- Joins the minus end of one AA cell to the plus end of the next in a toy's battery bay. Two per toy, 400,000 a year; one of them is fitted upside down.
- Datum: the bay's floor, midway between the two cells. Their axes lie 7.4 mm to each side and 7.15 mm above the floor.
- It slides down into a slot in ABS, 0.4 mm deep and 24.0 mm wide at the floor, opening to 24.1 mm at the cells' height. It must stay there unaided.
- Guides beside the slot stand 1.2 mm off the slot's back wall.
- Plus side: pips are 1.0 mm high or more. A flat cell end resting on the guides must not touch the contact.
- Minus side: a coil spring, 6 mm outside and 0.5 mm wire, is soldered on and pushes with 5.4 N.
- Current: up to 0.5 A.

Strip steel of 0.3 mm, stamped and nickel plated, fits the slot, solders well and resists rust.

The plate is 23.8 × 14.3 mm. A barb on each side stands out 0.3 mm and bites a little over 0.1 mm into the plastic. The barbs sit at half height, level with the cells' axes, so the same piece holds either way up.

On the plus side a flat plate would lie 0.9 mm behind the guides, and a 1.0 mm pip would barely touch it. A dimple 3 mm across and 0.3 mm high brings the metal to 0.6 mm. The shortest pip then has 0.4 mm in hand, and a flat end still stays clear.

On the minus side a tongue is cut free and bent up. At 4.6 mm wide it stands inside the spring's 5 mm bore, and centres the spring sideways to 0.2 mm for soldering. The tongue is flat, so up and down the spring can still lie 0.8 mm off; the soldering jig must set its height. A 1.5 mm hole lies in the middle of the plate.

The part in CadQuery (millimetres):

```python
"""Bridge contact."""

import math
import cadquery as cq

CELL_D = 14.3
CELL_PITCH = 14.8
CONTACT_T, CONTACT_W, CONTACT_H, BARB, BARB_L = 0.3, 9, CELL_D, 0.3, 2
DIMPLE_D, DIMPLE_H = 3, 0.3  # each plus face is embossed, so that the shortest pip of IEC LR6 (1.0) reaches it
TONGUE_W, TONGUE_L, TONGUE_R, TONGUE_SLIT = 4.6, 2.2, 0.3, 0.6  # a lanced tongue stands in the bore of each minus spring
TAG_HOLE = 1.5

TONGUE_ROOT = CONTACT_H / 2 + TONGUE_R + CONTACT_T / 2
TONGUE_ARC = math.pi / 2 * (TONGUE_R + 0.38 * CONTACT_T)


def flipped(points):
    return [(-x, y) for x, y in points]


def tongue_slit(x):
    """The U that frees a contact's tongue, in the flat."""
    a, b, low = TONGUE_W / 2, TONGUE_W / 2 + TONGUE_SLIT, TONGUE_ROOT - TONGUE_L
    top = TONGUE_ROOT + 0.3
    return [(x - b, top), (x - b, low - TONGUE_SLIT), (x + b, low - TONGUE_SLIT), (x + b, top), (x + a, top), (x + a, TONGUE_ROOT), (x - a, TONGUE_ROOT), (x - a, top)]


def tongue(x):
    """The tongue at x, bent up from the plate."""
    y, z = TONGUE_ROOT, CONTACT_T + TONGUE_R
    inner, outer = TONGUE_R, TONGUE_R + CONTACT_T
    tip = z + TONGUE_L - TONGUE_ARC
    s = math.sqrt(0.5)
    return (
        cq.Workplane("YZ", origin=(x, 0, 0))
        .moveTo(y, z - inner)
        .threePointArc((y - inner * s, z - inner * s), (y - inner, z))
        .lineTo(y - inner, tip)
        .lineTo(y - outer, tip)
        .lineTo(y - outer, z)
        .threePointArc((y - outer * s, z - outer * s), (y, z - outer))
        .close()
        .extrude(TONGUE_W / 2, both=True)
    )


def dimple(x, face):
    """A 45 degree cone on the given face of the plate."""
    r = DIMPLE_D / 2
    return cq.Workplane(obj=cq.Solid.makeCone(r + DIMPLE_H, r, DIMPLE_H, cq.Vector(x, CONTACT_H / 2, face)))


# Its barbs bite into its slot, either way up
half, middle = (CONTACT_W + CELL_PITCH) / 2, CONTACT_H / 2
edge = [(half, 0), (half, middle - BARB_L / 2), (half + BARB, middle), (half, middle + BARB_L / 2), (half, CONTACT_H)]
plate = (
    cq.Workplane("XY")
    .polyline(edge + flipped(edge[::-1]))
    .close()
    .extrude(CONTACT_T)
    .edges("|Z and (not (<Y or >Y))")
    .fillet(0.3)
    .edges("|Z and (<Y or >Y)")
    .fillet(0.8)
)

# A tongue where a spring stands, and a dimple where a pip bears
spring_x, pip_x = CELL_PITCH / 2, -CELL_PITCH / 2
result = (
    plate
    .cut(cq.Workplane("XY").polyline(tongue_slit(spring_x)).close().extrude(CONTACT_T))
    .cut(cq.Workplane("XY").moveTo(0, middle).circle(TAG_HOLE / 2).extrude(CONTACT_T))
    .union(tongue(spring_x))
    .union(dimple(pip_x, CONTACT_T))
    .cut(dimple(pip_x, 0))
)
```
